At each end of a permanent-magnet rotor sits a ring with three jobs. It closes the magnet pockets, gives the fitter places for small correction weights (the rotor is balanced to G2.5), and protects the core during assembly. The rotor is fed lengthwise through the stator's 140 mm bore while the magnets pull it sideways, and its 138 mm core must not touch.

The ring sits on a steel sleeve, 110.05 mm outside, against the core's end face. At the rear, a collar on the sleeve, 117 mm across, begins 8 mm from that face; weights must be reachable outside it. The magnets' ends lie between 117 and 133 mm diameter, with north and south poles alternating, and their flux must not be shorted.

The rotor turns at up to 4,500 rpm and runs warm, and the ring must not loosen. With two in each spindle, we need 800 a year.

A ring of ordinary steel would bridge the magnets' poles, so this one is 304 stainless, turned from tube.

It is 139 across. That is 0.5 proud of the core all round, so the ring meets the stator first, and it still leaves 0.5 a side to pass through the bore.

Stainless grows more than the steel sleeve: 110 x 0.000005 x 50 = 0.03 mm of grip is lost for each 50 K. The bore is therefore ground to 109.95, which makes the ring 0.10 tight when cold.

The 8 mm thickness fills the space up to the collar. Twelve M5 threads on a 124 circle take set screws as weights at every 30 degrees. Their inner edges lie on 119, clear of the collar, and a screw 5 long sits wholly inside the ring.

The part in CadQuery (millimetres):

```python
"""Balance ring."""

import cadquery as cq

SHRINK = 0.05  # interference of shrink fits, on the diameter
RING_EDGE = 0.4
ROTOR_D = 138
ROTOR_BORE = 110
RING_T = 8
RING_BORE = ROTOR_BORE - SHRINK  # twice as tight as the core, as stainless grows more when warm
RING_D = ROTOR_D + 1  # the non-magnetic rings stand proud, and keep the core off the stator on its way in
RING_HOLES = (124, 12, 0)
RING_THREAD = 5


def plain_ring(bore, outside, length):
    return (
        cq.Workplane("XY")
        .circle(outside / 2)
        .circle(bore / 2)
        .extrude(length)
        .edges("%CIRCLE")
        .chamfer(RING_EDGE)
    )


circle, count, first = RING_HOLES

result = (
    plain_ring(RING_BORE, RING_D, RING_T)
    .faces(">Z")
    .workplane(origin=(0, 0, RING_T))
    .polarArray(circle / 2, first, 360, count)  # for trim screws
    .hole(RING_THREAD)
)
```
